- Upper of two plates that clamp the four arms of a delivery drone; also the floor for its electronics. 50 a year.
- Datum: craft centre, x forward, sizes in mm.
- Arms: 10 thick, 16 wide at the root, 48° either side of the fore-and-aft line. M3 bolts come up from below at radii 48 and 76. Nobody can hold a nut on the inner four once the body is closed.
- Load per arm: 22 N of lift at radius 200, so 119 N up at the outer bolt and 97 N down at the inner.
- Standing on it: speed controller on a centred 30.5 square, M3; roof posts, M3, at (±58, ±23) and (132, ±20); camera bracket screws, M3, at (130.5, 0) and (140.5, 0); a foam wall out to x = 156.
- Tied down to it: the controller's capacitor, 12.5 across, along the centreline with its tie at x = -34; and at (-42, ±13) a battery lead, 3.6 thick, side by side with a 1.6 feed wire.
- Propeller tips sweep radius 114.3 about (133.8, ±148.6), just above.
- The controller needs air from below. Servo wires rise at x = -66, within 12 of the centreline.

The outline does most of the work here, so the plate is 2 mm 6061-T6, laser cut, tumbled and anodised. A lobe 20 mm wide covers each arm root out to radius 83, past the outer bolt. The nose keeps to a 120 mm radius round each rotor, 5.7 mm outside the blade tips, and still carries the foam wall.

The eight arm-bolt holes are 4.25 mm, +0.08/0, for nuts pressed into the sheet, so the bolts can be driven from below alone. That is the size the nuts' makers ask for: the shanks run up to 4.22 mm, and the thickest would not enter a 4.2 mm hole. The controller's four holes are 3 mm, for pressed-in studs. Posts and bracket get 3.4 mm clearance holes, and six more of that size take cable ties.

Two windows of 38 x 16 mm, 31 mm either side of the centre, let air up to the controller. A notch 14 mm deep and 24 mm wide in the rear edge passes the servo wires.

CAD program (CadQuery, mm):

```python
"""Main plate."""

import math
import cadquery as cq

PLATE_T = 2
PLATE_CORNER = 4
M3_CLEAR = 3.4
CLINCH_HOLE = 4.25  # +0.08/0, for M3 self-clinching nuts with shanks up to 4.22
CLINCH_STUD_HOLE = 3
ARM_REACH = 200
ARM_ANGLE = 48
ARM_ANGLES = [ARM_ANGLE, -ARM_ANGLE, 180 + ARM_ANGLE, 180 - ARM_ANGLE]
ARM_BOLTS = (48, 76)
HUB_LOBE = (83, 20)  # reach along an arm and width
HUB_END = (74, 24)
HUB_WAIST = 49
BODY_NOSE = 156
BODY_WIDE = 47  # half width
BODY_CORNER = 5
PROP_CLEAR_R = 120  # over 5 beyond the blade tips
HUB_POST_AT = (58, 23)
NOSE_POST_AT = (132, 20)
SIDE_WINDOW = (38, 16)
SIDE_WINDOW_Y = 31
LEAD_NOTCH = (14, 24)  # lets the servo lead into the tail
TIE_BAND = (2.5, 1)
MAIN_LEAD_D = 3.6  # 12 AWG
FEED_D = 1.6  # 20 AWG
STACK_PITCH = 30.5  # flight stack standard
CAPACITOR = (12.5, 20)
CAPACITOR_TIE_X = -34
LEAD_TIE = (MAIN_LEAD_D + FEED_D, MAIN_LEAD_D)  # width and height inside
LEAD_TIE_AT = (-42, 13)
CAMERA_AT = (135.5, 14)  # x, and height above the main plate
BRACKET_SCREWS = 10


def polar(radius, angle):
    return radius * math.cos(math.radians(angle)), radius * math.sin(math.radians(angle))


def pair(x, y):
    return [(x, y), (x, -y)]


def four(x, y, centre=0):
    return pair(centre + x, y) + pair(centre - x, y)


ARM_BOLT_AT = [polar(radius, angle) for angle in ARM_ANGLES for radius in ARM_BOLTS]
HUB_POSTS = four(*HUB_POST_AT)
NOSE_POSTS = pair(*NOSE_POST_AT)
STACK_POSTS = four(STACK_PITCH / 2, STACK_PITCH / 2)
TIE_LEG = (LEAD_TIE[0] + TIE_BAND[1]) / 2
TIE_HOLES = [*pair(CAPACITOR_TIE_X, (CAPACITOR[0] + TIE_BAND[1]) / 2), *pair(LEAD_TIE_AT[0], LEAD_TIE_AT[1] - TIE_LEG), *pair(LEAD_TIE_AT[0], LEAD_TIE_AT[1] + TIE_LEG)]
BRACKET_NUTS = [(CAMERA_AT[0] + side * BRACKET_SCREWS / 2, 0) for side in (1, -1)]


def body_nose():
    """Front half of the body: wide in the middle, and hollowed by the propeller discs."""
    rotor_x, rotor_y = polar(ARM_REACH, ARM_ANGLE)
    nose_y = rotor_y - PROP_CLEAR_R
    corner_x = rotor_x - math.sqrt(PROP_CLEAR_R**2 - (rotor_y - BODY_WIDE) ** 2)
    start = math.degrees(math.atan2(BODY_WIDE - rotor_y, corner_x - rotor_x))
    dx, dy = polar(PROP_CLEAR_R, (start - 90) / 2)
    mid_x, mid_y = rotor_x + dx, rotor_y + dy
    return (
        cq.Workplane("XY")
        .moveTo(0, -BODY_WIDE)
        .lineTo(corner_x, -BODY_WIDE)
        .threePointArc((mid_x, -mid_y), (rotor_x, -nose_y))
        .lineTo(BODY_NOSE, -nose_y)
        .lineTo(BODY_NOSE, nose_y)
        .lineTo(rotor_x, nose_y)
        .threePointArc((mid_x, mid_y), (corner_x, BODY_WIDE))
        .lineTo(0, BODY_WIDE)
        .close()
        .extrude(PLATE_T)
        .edges("|Z")
        .filter(lambda e: min(abs(e.Center().x - x) for x in (corner_x, BODY_NOSE)) < 0.01)
        .fillet(BODY_CORNER)
    )


def hub():
    """Centre plate, with a lobe over each arm root."""
    reach, width = HUB_LOBE
    root_x, root_y = polar(reach, ARM_ANGLE)
    (x1, y1), (x2, y2) = [
        (root_x + dx, root_y + dy)
        for dx, dy in (polar(width / 2, ARM_ANGLE + turn) for turn in (-90, 90))
    ]
    end_x, end_y = HUB_END
    plan = cq.Workplane("XY").moveTo(x2, -y2)
    for s in (1, -1):
        for x, y in [(x1, -y1), (end_x, -end_y), (end_x, end_y), (x1, y1), (x2, y2)]:
            plan = plan.lineTo(s * x, s * y)
        plan = plan.threePointArc((0, s * HUB_WAIST), (-s * x2, s * y2))
    return plan.close().extrude(PLATE_T).edges("|Z").fillet(PLATE_CORNER)


def windows(places, size, radius=PLATE_CORNER):
    return (
        cq.Workplane("XY")
        .pushPoints(places)
        .rect(*size)
        .extrude(PLATE_T)
        .edges("|Z")
        .fillet(radius)
    )


depth, width = LEAD_NOTCH
plate = hub().union(body_nose())
for places, diameter in [
    (HUB_POSTS + NOSE_POSTS + BRACKET_NUTS + TIE_HOLES, M3_CLEAR),
    (ARM_BOLT_AT, CLINCH_HOLE),
    (STACK_POSTS, CLINCH_STUD_HOLE),
]:
    plate = plate.cut(cq.Workplane("XY").pushPoints(places).circle(diameter / 2).extrude(PLATE_T))
plate = plate.cut(windows(pair(0, SIDE_WINDOW_Y), SIDE_WINDOW))  # air for the speed controller; the clamp plate shields them from snow
plate = plate.cut(windows([(-HUB_END[0], 0)], (2 * depth, width)))

result = plate
```
